A battery hatch under an outdoor machine needs a seal against rain and hose jets. Measured from the middle of the opening, the opening in the flat floor is 74.6 × 104.6 mm with corners of about 5 mm radius. The hatch is a flat plate of 95 × 150 mm, with a raised lip of 74 × 104 mm that enters the opening. Four plastic feet, 8.6 mm across, stand at ±24 mm along the short side and ±68 mm along the long side; they hold hatch and floor 2.6 mm apart once the screws are tight. The hatch is opened only to change the battery. 30,000 a year.

The gap is fixed at 2.6 mm, so thickness sets the squeeze. A 4 mm sheet of closed-cell foam is pressed by (4 − 2.6) / 4 = 35%, which takes up unevenness in two moulded faces while the feet carry the screws' clamp.

The hole is 74.2 × 104.2 mm. That leaves 0.1 mm round the hatch's lip, so the lip locates the gasket and no glue is needed to place it. The outline is 91 × 123 mm with 10 mm corners. This gives a band 8.4 mm wide along the long sides and 9.4 mm along the short ones, and stays 2.2 mm clear of the feet, so the foam can't get caught under them.

A flat ring of one thickness is cut from sheet on a steel-rule die, outline and hole in one stroke.

The model, in CadQuery:

```python
"""Hatch gasket."""

import cadquery as cq

BAY_L = 73
BAY_W = 103
GASKET = 4

outline = cq.Workplane("XY").rect(BAY_L + 18, BAY_W + 20).extrude(GASKET).edges("|Z").fillet(10)
hole = cq.Workplane("XY").rect(BAY_L + 1.2, BAY_W + 1.2).extrude(GASKET).edges("|Z").fillet(4)

gasket = outline.cut(hole)

result = gasket
```
